Five keys on a toy robot's back let a child choose tunes. This part is what the finger touches, and it works five switches on a board below. We need 100,000 a year.

Datum: centre of the middle key, on the board's top face (mm).
- Switches: 2.1 high, at (0, 0), (±7.3, 0) and (0, ±8.4).
- Cover plate above the board: underside at 3.6, top at 5.1.
- Middle opening: an ellipse 7.6 x 8.6.
- Four openings round it: between ellipses of 9.8 x 10.8 and 19.6 x 23, with webs of 1.2 between them and corners of 1.7 radius.
- Two bosses 4.6 across stand at y ±21.
- Keys must stand proud of the plate, spring back by themselves and keep crumbs off the board.
- No fasteners: board and plate close on it.

Five separate keys would be five parts to place and leave five gaps for dirt. One silicone pressing does the work of all of them: it is soft, springs back and seals.

The keys follow the openings with 0.2 all round and rise to 7.3, which is 2.2 above the plate. Their top edges are rounded 0.9 for small fingers.

Below the plate they join in a web 0.6 thick, thin enough to flex. A foot 1.2 wide runs round its edge and fills the 3.6 between board and plate, so closing the two traps the mat. The oval measures 23.6 x 27.6. It laps the openings by 2 or more and stays clear of the bosses.

Under each key a plunger 3 across ends 0.3 above its switch, so no switch is held down by moulding scatter. All of it draws straight up and down from a simple press tool.

The part in CadQuery (millimetres):

```python
"""Key mat, centred on the middle key. The board's top face, zero in the brief, lies at z = 67.2 here."""

import math
import cadquery as cq

WALL = 1.6
BOWL = [(72.3, -12.6, 10.5, 12.4), (92, -10.3, 14.3, 18.4)]  # the dish whose floor is the cover plate: z, centre x on the robot, half length, half width
KEY_Z = 74.5
KEY_RINGS, KEY_GAP = [(3.6, 4.1), (5.1, 5.6), (9.6, 11.3)], 1.6
KEY_SPOTS = [(0, 0), (7.3, 0), (-7.3, 0), (0, 8.4), (0, -8.4)]
BOARD_T = 1.2
MAIN_Z = 66


def tan(degrees):
    return math.tan(math.radians(degrees))


def polar(radius, degrees):
    return radius * math.cos(math.radians(degrees)), radius * math.sin(math.radians(degrees))


def key_blocks(z, height):
    """The middle key and the four round it."""
    middle, inner, outer = KEY_RINGS
    keys = cq.Workplane("XY", origin=(0, 0, z))
    for turn in range(0, 360, 90):
        rims = []
        for half in (inner, outer):
            span = 45 - math.degrees(KEY_GAP / 2 / min(half))
            rims.append([(polar(half[0], turn + k * span)[0], polar(half[1], turn + k * span)[1]) for k in (-1, 0, 1)])
        (a, b, c), (d, e, f) = rims
        keys = keys.moveTo(*a).threePointArc(b, c).lineTo(*f).threePointArc(e, d).close()
    keys = keys.extrude(height).edges("|Z").fillet(1.5)
    return keys.union(cq.Workplane("XY", origin=(0, 0, z)).ellipse(*middle).extrude(height))


MAT_Z = BOWL[0][0] - WALL + 0.1  # underside of the cover plate
MAT, KEY_SWITCH_H = (11.8, 13.8), 2.1

board_top = MAIN_Z + BOARD_T
keys = key_blocks(MAT_Z, KEY_Z - MAT_Z).faces(">Z").edges().fillet(0.9)

# web and foot
mat = (
    cq.Workplane("XY", origin=(0, 0, board_top))
    .ellipse(*MAT)
    .extrude(MAT_Z - board_top)
    .cut(
        cq.Workplane("XY", origin=(0, 0, board_top))
        .ellipse(MAT[0] - 1.2, MAT[1] - 1.2)
        .extrude(MAT_Z - board_top - 0.6)
    )
    .union(keys)
)

# a plunger over each key switch
root, tip = MAT_Z - 0.3, board_top + KEY_SWITCH_H + 0.3
plunger = cq.Solid.makeCone(3 / 2, 3 / 2 + (root - tip) * tan(5), root - tip)
plungers = (
    cq.Workplane("XY", origin=(0, 0, tip))
    .pushPoints(KEY_SPOTS)
    .eachpoint(lambda loc: plunger.moved(loc))
)

result = mat.union(plungers)
```
